This part joins the tops of a pump's front and rear panels and carries the drive and pump head. The rotor's axis is x = y = 0; +y is the front.

- **Panels:** flanges at y = -72 to -55 and 53 to 70, with M3 nuts at (±58, -61) and (±58, 59). The rear flange has a bare land, which earths this part.
- **Cover:** lies flat on top; its sides are at x = ±73.
- **Bearing housing:** 46 mm flange on top, M3 threads at 18.5 mm radius, at 60, 180 and 300 degrees. The 608 bearing in it rests here by its outer ring, 22 mm outside; its 12.5 mm inner ring turns.
- **Motor bracket:** below, M3 at (24.7, ±47) and (60.7, ±47).
- **Head:** two M4 screws from above at (±42.5, 0), with the underside out of reach.
- **Load:** 200 N sideways on the housing, 39 mm up.
- **Mass:** 0.2 kg at most.
- **Number:** 2,000 a year.

Everything here meets a flat face, so the part is one flat sheet, 140 x 140 x 3 mm, laser cut from aluminium 5052. It weighs about 58 cm³ x 2.7 = 0.16 kg; in steel it would be 0.45 kg. It is left uncoated, to earth through the rear flange.

The cover lies on top, so the eight screws to panels and bracket are sunk. Their countersinks are 1.7 mm deep and leave 1.3 mm of straight hole. A 2 mm sheet would leave 0.3 mm.

The middle hole is 18 mm. It leaves a ledge 2 mm wide under the bearing's outer ring and clears the inner ring by 2.7 mm. Three 3.4 mm holes take the housing's screws from below. The side load tips the housing with 200 x 39 = 7,800 N mm, or at most 7,800 / 41.5 = 190 N on one screw.

The two 5.4 mm holes take M4 clinch nuts, which stay put when nobody can reach them.

The model, in CadQuery:

```python
"""Deck. Joins the panels' tops, and carries the drive and the head; z = 0 is its upper face."""

from math import cos, radians, sin
import cadquery as cq

SIDES = (-1, 1)
CLEAR = {3: 3.4, 4: 4.5, 5: 5.5}  # clearance holes, by thread
CLINCH = {3: 4.2, 4: 5.4}  # holes for self-clinching nuts, by thread


def polar(r, angle, about=(0, 0)):
    return about[0] + r * cos(radians(angle)), about[1] + r * sin(radians(angle))


def corners(dx, dy, about=(0, 0)):
    return [(about[0] + i * dx, about[1] + j * dy) for j in SIDES for i in SIDES]


REAR = -72
FRONT = 70
DECK_T, DECK_W, DECK_HOLE = 3, 140, 18
DECK_SCREWS = corners(58, 60, (0, -1))
MODULE = 1
PINION_Z = 17
WHEEL_Z = 68
MOTOR_X = MODULE * (PINION_Z + WHEEL_Z) / 2 + 0.2  # 0.2 wide for the warm wheel's growth
BRACKET_SCREWS = corners(18, 47, (MOTOR_X, 0))
HOUSING_SCREWS = [polar(18.5, a) for a in (60, 180, 300)]
HEAD_SCREWS = [(x * 42.5, 0) for x in SIDES]

DECK_SINKS, SINK_D = DECK_SCREWS + BRACKET_SCREWS, 6.8

deck = (
    cq.Workplane("XY")
    .box(DECK_W, FRONT - REAR - 2, DECK_T, centered=(True, True, False))
    .translate((0, (FRONT + REAR) / 2, -DECK_T))
    .edges("|Z")
    .fillet(3)
    .pushPoints([(0, 0)])
    .hole(DECK_HOLE)
    .pushPoints(HEAD_SCREWS)
    .hole(CLINCH[4])
    .pushPoints(HOUSING_SCREWS)
    .hole(CLEAR[3])
    .pushPoints(DECK_SINKS)
    .cskHole(CLEAR[3], SINK_D, 90)
)

result = deck
```
